This link joins a robot's shoulder drive to its elbow drive, 630 mm above it when upright; 300 are needed a year. Measured from the shoulder axis and the robot's middle plane, both drives' output faces look right: the shoulder's 102 mm to the right (130 mm rim, nine M10 threads on a 104 mm circle, 1,960 N·m peak), the elbow's 54 mm to the right (92 mm rim, nine M8 on 72 mm, 612 N·m), and the elbow's screws also hold a 92 mm stub-shaft flange seated 72 mm to the right. Fixed buffers, 117 mm to the right and 134 mm from the axis, present their faces on radii 72° and 140° below forward and must stop the link at 87° forward and 42° back, with up to 55 kN, while motor leads, whose largest plug needs 26.5 mm, enter on the right and leave on the left about halfway up. Their bracket takes two M6 screws, 24 mm apart one above the other, centred 338 mm up, 48 mm behind the axis and 44 mm to the right. Each drive is greased through the middle of its output, and 6 mm gauge pins, one 116 mm above the shoulder and one 86 mm from the elbow at 130° below forward, find the zeros. When the forearm folds too far, its 50 mm stop bush strikes the link's front edge, 75 mm ahead of the axis and 91 mm below the elbow.

Stiffness matters more than weight here, because the link's mass is centred only about 0.3 m from the shoulder. Ductile iron, sand cast hollow, suits that and 300 a year.

The middle is a box with 7 mm walls, about 155 mm deep and 68 mm wide at the cable outlet. Peak shoulder torque gives about 20 MPa there, and a stop at 55 kN at most 75 MPa. Both ends stay solid: 20 mm of iron lies under the M10 heads, and 18 mm between elbow drive and stub shaft. Shallow pilots centre the link on each output, and a pin hole clocks it.

Two lugs cast on the hub meet the buffers squarely with radial flanks, so the stopping force goes straight into the hub.

The leads enter through an M32 thread and leave through a 44 × 62 mm opening. Both also support the sand core, with a third hole higher up that a cap closes. An eyebolt thread on top serves for lifting. The eyebolt's 30 mm collar must seat fully, and a boss 30 mm wide, left as cast, would give it a flat of only about 26 mm. So the boss is cast 34 mm wide, which leaves 2 mm round the collar for the casting's tolerance, and has a spot-face 2 mm deep right across it, with the 21 mm of thread measured from there.

CAD program (build123d, mm):

```python
"""Lower arm."""

import functools
import math
from bisect import bisect
from itertools import accumulate
from types import SimpleNamespace as Sizes
from build123d import *

ARM = 630  # lower arm, forearm and both levelling rods, between centres
J2_BACK = 40
J2_FORWARD = 85
STOCK, DRAFT, LEAD_IN = 3, 2, 0.5
PITCH = {3: 0.5, 4: 0.7, 5: 0.8, 6: 1, 8: 1.25, 10: 1.5, 12: 1.75, 16: 2}
TAP_DRILL = {3: 2.5, 4: 3.3, 5: 4.2, 6: 5, 8: 6.8, 10: 8.5, 12: 10.2, 16: 14}
CLEAR = {3: 3.4, 4: 4.5, 5: 5.5, 6: 6.6, 8: 9, 10: 11, 12: 13.5, 16: 18}
FIXTURE_D = 6.6  # holes that clamp each casting on the mill
DRILL_POINT = 140
PLAY = 0.02  # on the bore for a spigot or a sliding ring: the middle of H7
ZERO = Sizes(d=6, depth=12, lug=22)  # a gauge pin through this link and its neighbour finds each axis's zero again
EYE = Sizes(screw=12, thread=21, boss=32)  # for DIN 580 eyebolts: one in this link lifts the robot
J2_GEAR = Sizes(flange=189, case=160, out=130, length=74, case_z=(8, 62), flange_z=(16, 38), pcd=174, count=16, screw=8, out_pcd=104, out_screw=10, dowel=(8, 20), dowel_at=(-32, 0), bore=27, crank=35, spur=44, spur_z=2, ratio=101, kg=9.3)
J3_GEAR = Sizes(flange=133, case=113, out=92, length=62, case_z=(6, 52), flange_z=(14, 32), pcd=123, count=16, screw=5, out_pcd=72, out_screw=8, dowel=(6, 16), dowel_at=(-22, 0), bore=21, crank=24, spur=28, spur_z=2, ratio=107.66, kg=3.8)
POST_SPREAD = 25  # output screws stand in threes, on the three posts of a cycloidal carrier
CORE_CAP = (40, 7)
OVERRUN = 3  # degrees past the end of a range; the lugs meet their buffers one degree sooner
GREASE = Sizes(d=10, pitch=1, drill=9, thread=8)  # M10 x 1, DIN 71412 nipple and DIN 908 plug
INLET = Sizes(d=32, pitch=1.5, drill=30.5, thread=8, bore=26, bend=30, flats=36)  # M32 x 1.5 elbow that takes the harness into the lower arm
SHOULDER_D = 210
J2_ZERO = Sizes(r=116, top=128, x=(-34, 14), y=(-85, -50), eye=(-17, -68), pad_y=-90)
J2_STOP_Y = -117
BUMPER = Sizes(d=50, length=40, edge=7, screw=10, stud=20, angle=-72, side=1)
REAR_BUMPER = Sizes(d=40, length=30, edge=3, screw=8, stud=16, angle=-140, side=-1)
LOWER_ARM = [(-105, -133, -97, -105, 105, 6), (50, -136, -97, -104, 104, 6), (115, -139, -95, -99, 99, 6), (175, -138, -76, -93, 93, 5.5), (240, -133, -62, -85, 85, 5), (310, -123, -51, -79, 79, 5),
             (380, -111, -46, -76, 76, 5), (455, -102, -46, -75, 75, 5), (535, -95, -49, -75, 75, 5.5), (705, -89, -52, -75, 75, 6)]
ARM_WALL, ARM_ROOM = 7, (128, 512)
HUB_Y, HUB_PILOT, HUB_FACE_D, HUB_WELL_D, HUB_WELL_Y = -96, 6, 156, 132, -122
ELBOW_Y, ELBOW_PILOT, ELBOW_FACE_D, STUB_Y, STUB_WELL_D, STUB_WELL = -50, 4, 116, -88, 92, 16
ARM_CORE_HOLES = [(215, -139), (470, -104)]  # height, and y of the face
OUTLET = Sizes(z=345, w=44, h=62)
BRACKET = Sizes(w=48, t=4, heel=-10, web=15, eye=48, reach=70, holes=24, screw=6, hole=33)
ARM_BRACKET = (-BRACKET.eye, -44, 338)
ARM_RIB = Sizes(x=45, t=10, y=-45, z=(470, 548, 568))  # two, on the inner face under the elbow
ARM_HEAD_R, ARM_EYE_Y, J3_NIPPLE_Y = 75, -70, -63
HUB_LUG = Sizes(r=(156, 150), w=38, draft=1.2)  # each is a plain wedge that reaches across its bumper, and so stands well out from the hub
RATING_PAD = Sizes(w=72, y=(-69, -51), z=(192, 292))  # on the inner face, under the outlet
ARM_FIXTURE = [(-50, 76), (50, 76), (-34, ARM - 60), (34, ARM - 60)]
J3_ZERO = Sizes(r=86, angle=-130, y=-42)


def polar(r, angle):
    return r * math.cos(math.radians(angle)), r * math.sin(math.radians(angle))


J3_ZERO_AT = polar(J3_ZERO.r, J3_ZERO.angle)
UP = (0, 0, 1)
LEFT = (0, 1, 0)
RIGHT = (0, -1, 0)
AHEAD = (1, 0, 0)
REAR = (-1, 0, 0)


def facing(way, x=0, y=0, z=0):
    return Plane((x, y, z), x_dir={REAR: RIGHT, AHEAD: LEFT}.get(way, AHEAD), z_dir=way)


HUB_FACE, HUB_WELL = facing(LEFT, y=HUB_Y), facing(RIGHT, y=HUB_WELL_Y)
ELBOW_FACE, STUB_FACE = facing(LEFT, 0, ELBOW_Y, ARM), facing(RIGHT, 0, STUB_Y, ARM)
ARM_BRACKET_FACE = facing(LEFT, *ARM_BRACKET)
ARM_ZERO_FACES = [facing(LEFT, 0, J2_ZERO.pad_y, J2_ZERO.r), facing(LEFT, J3_ZERO_AT[0], ELBOW_Y - 3, ARM + J3_ZERO_AT[1])]
ARM_EYE_FACE, J3_NIPPLE_FACE = facing(UP, 0, ARM_EYE_Y, ARM + ARM_HEAD_R + 4), facing(AHEAD, ARM_HEAD_R + 3, J3_NIPPLE_Y, ARM)
INLET_FACE, ARM_CAP_FACE = (facing(RIGHT, 0, y, z) for z, y in ARM_CORE_HOLES)
CENTRE = [(0, 0)]


def corners_of(w, h):
    return [(i * w / 2, j * h / 2) for i, j in ((1, 1), (-1, 1), (-1, -1), (1, -1))]


def output_screws(gear):
    return [polar(gear.out_pcd / 2, post + k * POST_SPREAD) for post in (60, 180, 300) for k in (-1, 0, 1)]


BRACKET_SCREWS = [(0, BRACKET.holes / 2), (0, -BRACKET.holes / 2)]


def outline(corners):
    """A flat face through corners (x, y) or (x, y, radius)."""
    spots, edges, ends = [Vector(*c[:2]) for c in corners], [], []
    for k, corner in enumerate(corners):
        here = spots[k]
        if len(corner) == 2:
            ends.append((here, here))
            continue
        back, on = (spots[k - 1] - here).normalized(), (spots[(k + 1) % len(spots)] - here).normalized()
        half, radius = math.radians(back.get_angle(on)) / 2, corner[2]
        ends.append((here + back * (radius / math.tan(half)), here + on * (radius / math.tan(half))))
        edges.append(Edge.make_three_point_arc(ends[-1][0], here + (back + on).normalized() * (radius / math.sin(half) - radius), ends[-1][1]))
    edges += [Edge.make_line(a[1], b[0]) for a, b in zip(ends, ends[1:] + ends[:1]) if (a[1] - b[0]).length > 1e-6]
    face = Face(Wire(edges))
    return face if face.normal_at().Z > 0 else -face


def oblong(w, h, r, at=(0, 0)):
    return outline([(at[0] + x, at[1] + y, r) if r else (at[0] + x, at[1] + y) for x, y in corners_of(w, h)])


def turned(face, profile, spots=CENTRE, mode=Mode.ADD):
    """Revolves corners (diameter, height over the face, and a corner radius if any) about the face's normal at each spot."""
    solid = Solid.revolve(Plane.XZ * outline([(d / 2, *rest) for d, *rest in profile]), 360, Axis.Z)
    add([solid.moved(face.location * Pos(*spot)) for spot in spots], mode=mode)


def drum(face, d, low, high, spots=CENTRE, mode=Mode.ADD, bore=0):
    turned(face, [(bore, low), (d, low), (d, high), (bore, high)], spots, mode)


def boss(face, d, deep, spots=CENTRE, stock=STOCK):
    """A drafted boss that stands with its machining stock over the face and runs deep into the wall."""
    turned(face, [(0, -deep), (d + 2 * (deep + stock) * math.tan(math.radians(DRAFT)), -deep), (d, stock, 2), (0, stock)], spots)


def prism(face, sketch, low, high, taper=0, mode=Mode.ADD):
    extrude(face.offset(low) * (sketch if high > low else -sketch), abs(high - low), taper=taper, mode=mode)


def faced(face, d, spots=CENTRE, high=STOCK + 1):
    drum(face, d, 0, high, spots, Mode.SUBTRACT)


def seat(face, *steps, spots=CENTRE):
    """A stepped bore with a lead-in: (diameter, depth) from the mouth inward."""
    mouth, profile, level = steps[0][0], [], LEAD_IN
    for d, depth in steps:
        profile, level = profile + [(d, -level), (d, -depth)], depth
    turned(face, [(0, 0), (mouth + 2 * LEAD_IN, 0), *profile, (0, -level)], spots, Mode.SUBTRACT)


def point_of(d):
    return d / 2 / math.tan(math.radians(DRILL_POINT / 2))


def drilled(face, spots, d, depth, above=0):
    turned(face, [(0, above), (d, above), (d, -depth), (0, -depth - point_of(d))], spots, Mode.SUBTRACT)


def tapped(face, spots, size, depth):
    """A thread at its major diameter, with three pitches of tap drill under it."""
    drill, floor = TAP_DRILL[size], depth + 3 * PITCH[size]
    turned(face, [(0, 0), (size, 0), (size, -depth), (drill, -depth), (drill, -floor), (0, -floor - point_of(drill))], spots, Mode.SUBTRACT)


def grease_port(face, spots, depth):
    drum(face, GREASE.d, -GREASE.thread - 3, 0, spots, Mode.SUBTRACT)
    drilled(face, spots, GREASE.drill, depth)


def dowel_hole(face, gear):
    """Clocks a link on a reducer's output."""
    d, length = gear.dowel
    drilled(face, [gear.dowel_at], d, length / 2 + 1)


def section(x, y0, y1, z0, z1, n, mid, slope, side):
    """The outline across X at x: y0 to y1 wide at height mid, z0 to z1 high. n: 2 an ellipse, 3 full, 6 nearly square; (above, below) if they differ. Both halves lean in from mid by slope, the draft."""
    y, half, edges = (y0 + y1) / 2, (y1 - y0) / 2, []
    for high, power in zip((z1 - mid, z0 - mid), n if isinstance(n, tuple) else (n, n)):
        if abs(high) < 1e-6:
            edges.append(Edge.make_line((x, y1, mid), (x, y0, mid)))
            continue
        lean = min(slope * abs(high), 0.6 * half)
        turns = [k * math.pi / 400 for k in range(401)]
        rise = [abs(math.sin(t)) ** (2 / power) if 0 < k < 400 else 0 for k, t in enumerate(turns)]
        fine = [Vector(x, y + (half - lean * r) * math.copysign(abs(math.cos(t)) ** (2 / power), math.cos(t)), mid + high * r) for t, r in zip(turns, rise)]
        run = [0, *accumulate((b - a).length for a, b in zip(fine, fine[1:]))]
        spots = [(bisect(run, s := run[-1] * k / 12) - 1, s) for k in range(1, 12)]
        points = [fine[0], *(fine[i] + (fine[i + 1] - fine[i]) * ((s - run[i]) / (run[i + 1] - run[i])) for i, s in spots), fine[-1]]
        ways = [Vector(0, -lean, way * high).normalized() * (run[-1] / 12) for way in (1, -1)]
        edges.append(Edge.make_spline(points, ways, parameters=list(range(13)), scale=False))
    return Wire([edges[side < 0], Edge.make_line((x, y0, mid), (x, y1, mid))] if side else edges)


def rounded(s, depth, how):
    """Rows that close the end s over depth: a "dome", a barrel about "y" or "z" (which narrows at its tip, for draft), or "flat" with an edge of that radius."""
    x, y0, y1, z0, z1, n, mid = s
    y, out = (y0 + y1) / 2, []
    for f in (0.12, 0.2, 0.3, 0.4, 0.5, 0.6, 0.7, 0.8, 0.87, 0.93, 0.97, 0.99, 1):
        fy, fz = {"dome": (f, f), "y": (1, f), "z": (f, 1 - (1 - f) ** 4 * 1.3), "flat": (1, 1)}[how]
        edge = abs(depth) * (1 - f) * (how == "flat")
        out.append((x + depth * (1 - math.sqrt(1 - f * f)), y + (y0 - y) * fy + edge, y + (y1 - y) * fy - edge, mid + (z0 - mid) * fz + edge, mid + (z1 - mid) * fz - edge, n, mid))
    return out


def even(rows):
    """Rows at even steps, on curves that pass through the given ones and never overshoot them: a loft through uneven sections bulges."""
    flat = [(*r[:5], *(r[5] if isinstance(r[5], tuple) else (r[5], r[5])), r[6]) for r in rows]
    steps = [math.hypot(b[0] - a[0], max(abs(v - u) for u, v in zip(a[1:5], b[1:5]))) for a, b in zip(flat, flat[1:])]
    rates = [[(v - u) / h for u, v in zip(a, b)] for a, b, h in zip(flat, flat[1:], steps)]
    slopes = [rates[0], *([2 * p * q / (p + q) if p * q > 0 else 0 for p, q in zip(a, b)] for a, b in zip(rates, rates[1:])), rates[-1]]
    out, count = [], min(max(round(sum(steps) / 15), 20), 40)
    for i in range(count):
        s, k = i * sum(steps) / (count - 1), 0
        while k < len(steps) - 1 and s > steps[k]:
            s, k = s - steps[k], k + 1
        t, h = s / steps[k], steps[k]
        r = [(1 + 2 * t) * (1 - t) ** 2 * a + t * (1 - t) ** 2 * h * p + t * t * (3 - 2 * t) * b + t * t * (t - 1) * h * q for a, b, p, q in zip(flat[k], flat[k + 1], slopes[k], slopes[k + 1])]
        out.append((*r[:5], (r[5], r[6]), r[7]))
    return out


def laid(rows, wall, start, end, past):
    rows = [(*r[:5], r[5] if len(r) > 5 else 2.5, r[6] if len(r) > 6 else (r[3] + r[4]) / 2) for r in rows]
    if wall:
        slope = lambda k, i: (rows[min(k + 1, len(rows) - 1)][i] - rows[max(k - 1, 0)][i]) / (rows[min(k + 1, len(rows) - 1)][0] - rows[max(k - 1, 0)][0])
        rows = [(r[0], *(r[i] + wall * math.hypot(1, slope(k, i)) * (1 if i % 2 else -1) for i in range(1, 5)), *r[5:]) for k, r in enumerate(rows)]
    for way, how in ((1, start), (-1, end)):
        first, rest = (rows[0], rows[1:]) if way > 0 else (rows[-1], rows[-2::-1])
        first = (first[0] + way * (wall if how else -past * bool(wall)), *first[1:])
        rows = ((rounded(first, way * max(how[0] - wall, 1), how[1]) if how else [first]) + rest)[::way]
    return even(rows)


def body(rows, wall=0.0, start=None, end=None, side=0, past=1.0, draft=1.5, at=Plane.XY):
    """A smooth solid along X through rows (x, y0, y1, z0, z1, n, mid); n and mid may be left off; mid = z0 (a flat bottom) is for solid bodies with square or dome ends only.
    start, end: (depth, "dome", "y", "z" or "flat") closes that end inside the first or last x, round or with an edge radius, and the next row lies further in than depth; None cuts it square and leaves it open.
    With wall: the room inside, which runs past an open end. side: 1 or -1 gives only what lies above or below mid; a room then reaches 1 past it, so that a half shell is the one less the other. at: where X, Y and Z lie."""
    rows = [(*r[:6], r[6] - side * bool(wall)) for r in laid(rows, wall, start, end, past)]
    near = [(rows[max(k - 1, 0)], rows[min(k + 1, len(rows) - 1)]) for k in range(len(rows))]
    steep = [min(math.hypot(1, max(abs(b[1] - a[1]), abs(b[2] - a[2])) / (b[0] - a[0])), 4) for a, b in near]
    return Solid.make_loft([at * section(*r, math.tan(math.radians(draft)) * s, side) for r, s in zip(rows, steep)])


UPRIGHT = Plane((0, 0, 0), x_dir=UP, z_dir=REAR)  # rows that run up a link


def upright(rows):
    return [(z, y0, y1, -x1, -x0, n) for z, y0, y1, x0, x1, n in rows]


def between(rows, low, high):
    """The rows from low to high, with one worked out at each end."""
    def at(x):
        a, b = next((a, b) for a, b in zip(rows, rows[1:]) if a[0] <= x <= b[0])
        return tuple(u + (v - u) * (x - a[0]) / (b[0] - a[0]) for u, v in zip(a, b))
    return [at(low), *(r for r in rows if low + 20 < r[0] < high - 20), at(high)]


def hub_lug(bumper, limit, r):
    """It meets its bumper with a radial flank, two degrees past the end of the range."""
    flank, side = bumper.angle + bumper.side * (limit + OVERRUN - 1), bumper.side
    with BuildPart() as lug:
        heel = polar(SHOULDER_D / 2 + 5, flank + 36 * side)
        shape = outline([(0, 0), (*polar(r, flank), 3), (*polar(r, flank + 7 * side), 8), heel, (0, heel[1] + 5)])
        prism(facing(RIGHT, y=J2_STOP_Y), shape, -HUB_LUG.w, HUB_LUG.w)
        prism(facing(AHEAD if side > 0 else REAR, y=J2_STOP_Y), oblong(HUB_LUG.w, 2 * r, 0), 0, r, HUB_LUG.draft, Mode.INTERSECT)
    return lug.part


@functools.cache
def lower_arm_skin():
    with BuildPart() as skin:
        add(body(upright(LOWER_ARM), start=(SHOULDER_D / 2, "y"), end=(ARM_HEAD_R, "y"), at=UPRIGHT))
        boss(HUB_FACE, HUB_FACE_D, 16)
        boss(ELBOW_FACE, ELBOW_FACE_D, 16)
        for face, d in ((ARM_ZERO_FACES[0], ZERO.lug), (J3_NIPPLE_FACE, 2 * GREASE.d - 2)):
            boss(face, d, 12, stock=0)
        boss(ARM_EYE_FACE, EYE.boss + 2, 12, stock=2)
        foot, crest, end = ARM_RIB.z
        for side in (-1, 1):
            rib = outline([(ARM_RIB.y - 9, foot), (ARM_RIB.y - 5, foot), (ARM_RIB.y, crest, 30), (ARM_RIB.y - 9, end)])
            prism(facing(AHEAD, side * ARM_RIB.x), rib, -ARM_RIB.t / 2, ARM_RIB.t / 2)
        prism(ARM_BRACKET_FACE, oblong(22, BRACKET.w, 10), -14, STOCK - 1)
        for face in (INLET_FACE, ARM_CAP_FACE):
            boss(face, CORE_CAP[0] + 16, 14, stock=2)
        (y0, y1), (z0, z1) = RATING_PAD.y, RATING_PAD.z
        for way in (RATING_PAD.w / 2, -RATING_PAD.w / 2):
            prism(facing(AHEAD), outline([(y0 - 10, z0), (y0, z0, 2), (y1, z1, 2), (y1 - 10, z1)]), 0, way, 1.5)
        add([hub_lug(BUMPER, J2_FORWARD, HUB_LUG.r[0]), hub_lug(REAR_BUMPER, J2_BACK, HUB_LUG.r[1])])
    return skin.part


@functools.cache
def lower_arm_room():
    with BuildPart() as room:
        add(body(upright(between(LOWER_ARM, *ARM_ROOM)), ARM_WALL, start=(20, "flat"), end=(20, "flat"), at=UPRIGHT))
        drum(INLET_FACE, INLET.bore, -30, 6)
        drum(ARM_CAP_FACE, CORE_CAP[0] - 6, -30, 6)
        prism(facing(LEFT, z=OUTLET.z), oblong(OUTLET.w, OUTLET.h, OUTLET.w / 2 - 1), -80, -36)
    return room.part


def fixture_holes(spots):
    drum(facing(RIGHT), FIXTURE_D, -150, 150, spots, Mode.SUBTRACT)


with BuildPart() as arm:
    add(lower_arm_skin())
    add(lower_arm_room(), mode=Mode.SUBTRACT)
    fixture_holes(ARM_FIXTURE)
    faced(HUB_FACE, HUB_FACE_D + 4)
    seat(HUB_FACE, (J2_GEAR.out + PLAY, HUB_PILOT))
    faced(HUB_WELL, HUB_WELL_D, high=20)
    drilled(HUB_WELL, output_screws(J2_GEAR), CLEAR[J2_GEAR.out_screw], 24)
    grease_port(HUB_WELL, CENTRE, 24)
    faced(ELBOW_FACE, ELBOW_FACE_D + 4)
    seat(ELBOW_FACE, (J3_GEAR.out + PLAY, ELBOW_PILOT))
    faced(STUB_FACE, STUB_WELL_D + 12, high=8)
    seat(STUB_FACE, (STUB_WELL_D + PLAY, STUB_WELL))
    drilled(STUB_FACE, output_screws(J3_GEAR), CLEAR[J3_GEAR.out_screw], 38)
    for face in (INLET_FACE, ARM_CAP_FACE):
        faced(face, CORE_CAP[0] + 20)
    seat(ARM_CAP_FACE, CORE_CAP)
    drum(INLET_FACE, INLET.d, -16, 0, mode=Mode.SUBTRACT)
    prism(ARM_BRACKET_FACE, oblong(28, BRACKET.w + 6, 10), 0, STOCK, mode=Mode.SUBTRACT)
    tapped(ARM_BRACKET_FACE, BRACKET_SCREWS, BRACKET.screw, 22)
    dowel_hole(HUB_FACE.offset(-HUB_PILOT), J2_GEAR)
    dowel_hole(ELBOW_FACE.offset(-ELBOW_PILOT), J3_GEAR)
    for face in ARM_ZERO_FACES:
        drilled(face, CENTRE, ZERO.d, ZERO.depth, above=STOCK)
    faced(ARM_EYE_FACE, EYE.boss + 6)  # right across the boss, so that the eyebolt's 30 mm collar seats fully
    tapped(ARM_EYE_FACE, CENTRE, EYE.screw, EYE.thread)
    # Fresh grease enters J3 at its output, and leaves by the plug on the motor's side
    grease_port(J3_NIPPLE_FACE, CENTRE, J3_NIPPLE_FACE.origin.X + GREASE.drill)
    drilled(ELBOW_FACE, CENTRE, GREASE.drill, ELBOW_Y - J3_NIPPLE_Y)

result = arm.part
```
